The head of a balancing cylinder on a robot's shoulder. It joins the barrel to two gas accumulators, and holds the rod's gland.

- Datum: the barrel's axis, x = 0 at the barrel's front end, x positive toward the rod.
- Barrel: 65.96 mm outside, welded in.
- Gland: a nose of 57.96 mm that reaches back to x = 13, a flange of 92 mm seated at x = 34, and four M8 screws on a 76 mm circle at 45°.
- Accumulators: 125 mm across, with M18 x 1.5 necks 12 mm long. They lie back alongside the barrel, above and below it.
- A pressure gauge and a filling valve, each M16 x 1.5, on opposite sides.
- Room: on the side toward the column, nothing more than 25 mm out beyond 100 mm from the axis.
- Pressure up to 260 bar; a disc bursts at 330.
- 100 a year, painted.

Bottles of 125 mm beside a 66 mm barrel need their axes at least 96 mm out; I set them at 100. That makes the block a T: a crossbar 240 mm high and 48 thick, and a stem 92 mm high round the barrel.

Oil can only enter between the barrel's end and the gland's nose, a gap of 13 mm. So one 10 mm way runs in from each end of the crossbar at x = 7. It crosses the accumulator's port and breaks into the bore, and an M16 plug closes its end. Gauge and valve tap into the same ways by 6 mm holes, so no hose or pipe is needed.

The block is 80 mm wide. Round the barrel that leaves 7 mm, and if oil creeps in behind the tube, 26 x 33 / 7 = 123 N/mm². Weldable S355 suits.

It is milled from a block and drilled from all sides; a casting could leak through pores. Toward the column, the last 24 mm at each end are stepped down to 22 mm from the axis.

CAD program (build123d, mm):

```python
"""Valve block. Here x is measured from the cylinder's rear pivot, so the barrel's front end lies at x = 394; y runs toward the column, z up."""

import math
from typing import NamedTuple
from build123d import *

class Seat(NamedTuple):
    """A round milled recess or face, cut from the side `way`, from `top` down to `floor`."""
    name: str
    way: str
    floor: float
    top: float
    d: float
    at: tuple = (0, 0)
    island: float = 0  # a spigot that stays standing
    fit: bool = False  # the wall is finished to H7 (a spigot to h7), and has a lead-in at `top`


class Flat(NamedTuple):
    """A milled face or pocket with round corners."""
    name: str
    way: str
    floor: float
    top: float
    size: tuple
    at: tuple = (0, 0)
    r: float = 11
    turn: float = 0


class Holes(NamedTuple):
    """Holes that start at `top`: "drill", "tap", "ream", or "flat" for counterbores and spot faces."""
    name: str
    way: str
    top: float
    spots: list
    d: float
    depth: float
    kind: str = "drill"
    pitch: float = 0


def circle(d, angles, at=(0, 0)):
    """Spots on a circle."""
    return [(at[0] + d / 2 * math.cos(math.radians(a)), at[1] + d / 2 * math.sin(math.radians(a))) for a in angles]


def spread(count, first=0.0):
    return [first + 360 / count * k for k in range(count)]


def grid(u, v, at=(0, 0)):
    return [(at[0] + a * u, at[1] + b * v) for a, b in ((1, 1), (-1, 1), (-1, -1), (1, -1))]


PITCH = {3: 0.5, 4: 0.7, 5: 0.8, 6: 1, 8: 1.25, 10: 1.5, 12: 1.75, 16: 2}
POINT = 118  # of a twist drill
SEAT_LEAD = 0.8
PLUG_THREAD = 16
FINE = 1.5
BARREL_D = 66
BARREL = (72, 394)
BLOCK, BRIDGE, BLOCK_HALF, BLOCK_WIDE, BRIDGE_HALF, PORT_X = (332, 428), 380, 46, 80, 120, 401
BLOCK_STEP = (22, 24)  # at the ends of its inner side: floor and length
GLAND_BORE = 58
GAUGE_AT, FILLER_AT = (PORT_X, 70), (PORT_X, -70)  # on the block's inner and outer side
BOTTLE_AT = 100
BOTTLE_THREAD = 18
GLAND_SCREWS = circle(76, spread(4, 45))
AXES = {"X": ((1, 0, 0), (0, 1, 0), (0, 0, 1)), "Y": ((0, 1, 0), (1, 0, 0), (0, 0, 1)), "Z": ((0, 0, 1), (1, 0, 0), (0, 1, 0))}
CUT = Mode.SUBTRACT


def sign(way):
    return -1 if way[0] == "-" else 1


def point(way, level, spot=(0, 0)):
    """The point at `level` along an axis. Spots are (y, z) on X, (x, z) on Y and (x, y) on Z."""
    n, u, v = map(Vector, AXES[way[-1]])
    return n * level + u * spot[0] + v * spot[1]


def cornered(points):
    """A closed outline as (start, middle of the arc or None, end). A corner's third number is its radius, or its chamfer if negative."""
    turns = []
    for k, (u, v, *size) in enumerate(points):
        here, size = Vector(u, v), size[0] if size else 0
        back, on = ((Vector(*points[i % len(points)][:2]) - here).normalized() for i in (k - 1, k + 1))
        half = math.radians(back.get_angle(on)) / 2
        run = size / math.tan(half) if size > 0 else -size
        middle = here + (back + on).normalized() * (size / math.sin(half) - size) if size > 0 else None
        turns.append((here + back * run, middle, here + on * run))
    return joined(turns)


def joined(turns):
    path = [step for turn, after in zip(turns, turns[1:] + turns[:1]) for step in (turn, (turn[2], None, after[0]))]
    return [step for step in path if (step[0] - step[2]).length > 1e-6]


def wire(path, to):
    return Wire([Edge.make_line(to(a), to(b)) if m is None else Edge.make_three_point_arc(to(a), to(m), to(b)) for a, m, b in path])


def sketch(path, way="Z", level=0.0):
    return Face(wire(path, lambda p: point(way, level, (p.X, p.Y))))


def spun(points, way="Z", at=(0, 0)):
    """The solid of a (radius, level) profile."""
    face = Face(wire(cornered(points), lambda p: point(way, p.Y, (at[0] - p.X * 0.6, at[1] - p.X * 0.8))))
    return Solid.revolve(face, 360, Axis(point(way, 0, at), AXES[way[-1]][0]))


def slab(path, way, start, end, mode=Mode.ADD):
    extrude(sketch(path, way, start), abs(end - start), point(way, math.copysign(1, end - start)), mode=mode, clean=False)


def pitch_of(holes):
    return holes.pitch or PITCH[holes.d]


def drilled(holes):
    """Diameter and full depth of the drill that goes first."""
    if holes.kind == "tap":
        return round(round((holes.d - pitch_of(holes)) * 20) / 20, 2), holes.depth + 2 * pitch_of(holes)
    return (holes.d - 0.3, holes.depth + 0.5) if holes.kind == "ream" else (holes.d, holes.depth)


def flat_outline(cut, by=0.0):
    """The outline of a Flat, moved inward."""
    w, h = (size / 2 - by for size in cut.size)
    return cornered([(*circle(2 * math.hypot(w, h), [math.degrees(math.atan2(v, u)) + cut.turn], cut.at)[0], max(cut.r - by, 0)) for u, v in grid(w, h)])


def cutter(cut):
    """What one machined feature takes away."""
    s = sign(cut.way)
    if isinstance(cut, Flat):
        return [Solid.extrude(sketch(flat_outline(cut), cut.way, cut.floor), point(cut.way, cut.top - cut.floor))]
    if isinstance(cut, Seat):
        r, inner, below = cut.d / 2, cut.island / 2, cut.top - s * SEAT_LEAD
        wall = [(r, below), (r + SEAT_LEAD, cut.top)] if cut.fit and not inner else [(r, cut.top)]
        spigot = [(inner - SEAT_LEAD, cut.top), (inner, below)] if cut.fit and inner else [(inner, cut.top)]
        return [spun([(inner, cut.floor), (r, cut.floor), *wall, *spigot], cut.way, cut.at)]
    d, deep = drilled(cut)
    tip = 0 if cut.kind == "flat" else d / 2 / math.tan(math.radians(POINT / 2))
    profile = [(0, 0), (cut.d / 2, 0), (cut.d / 2, cut.depth), *([(d / 2, cut.depth), (d / 2, deep)] if d < cut.d else []), (0, deep + tip)]
    return [spun([(r, cut.top - s * z) for r, z in profile], cut.way, spot) for spot in cut.spots]


def machine(cuts):
    for cut in cuts:
        add(cutter(cut), mode=CUT, clean=False)


BLOCK_SIDE = [(BLOCK[0], BLOCK_HALF, 3), (BRIDGE, BLOCK_HALF, 11), (BRIDGE, BRIDGE_HALF, 4), (BLOCK[1], BRIDGE_HALF, 4)]
BLOCK_OUTLINE = [(x, -z, r) for x, z, r in BLOCK_SIDE] + BLOCK_SIDE[::-1]
BOTTLE_SPOTS = [(0, BOTTLE_AT), (0, -BOTTLE_AT)]
BLOCK_CUTS = [
    *[Flat("Step that passes the column", "+Y", BLOCK_STEP[0], BLOCK_WIDE / 2, (74, 2 * BLOCK_STEP[1]), ((BRIDGE + BLOCK[1]) / 2, side * BRIDGE_HALF)) for side in (1, -1)],
    Seat("Bore for the barrel", "-X", BARREL[1], BLOCK[0], BARREL_D, fit=True),
    Holes("Accumulator ports", "-X", BRIDGE, BOTTLE_SPOTS, BOTTLE_THREAD, 15, "tap", FINE),
    Seat("Bore for the gland", "+X", BARREL[1] - 1, BLOCK[1], GLAND_BORE, fit=True),
    Holes("Gland screws", "+X", BLOCK[1], GLAND_SCREWS, 8, 17, "tap"),
    *[cut for way in ("+Z", "-Z") for cut in (Holes("Port", way, sign(way) * BRIDGE_HALF, [(PORT_X, 0)], PLUG_THREAD, 13, "tap", FINE), Holes("Oil way", way, sign(way) * (BRIDGE_HALF - 16), [(PORT_X, 0)], 10, BRIDGE_HALF - 40))],
    *[cut for way, at in (("+Y", GAUGE_AT), ("-Y", FILLER_AT))
      for cut in (Holes("Side port", way, sign(way) * BLOCK_WIDE / 2, [at], PLUG_THREAD, 13, "tap", FINE), Holes("Its oil way", way, sign(way) * (BLOCK_WIDE / 2 - 16), [at], 6, BLOCK_WIDE / 2 - 16))],
]
path = cornered(BLOCK_OUTLINE)
way = "Y"
start = -BLOCK_WIDE / 2
end = BLOCK_WIDE / 2
cuts = BLOCK_CUTS

with BuildPart() as piece:
    slab(path, way, start, end)
    machine(cuts)

result = piece.part
```
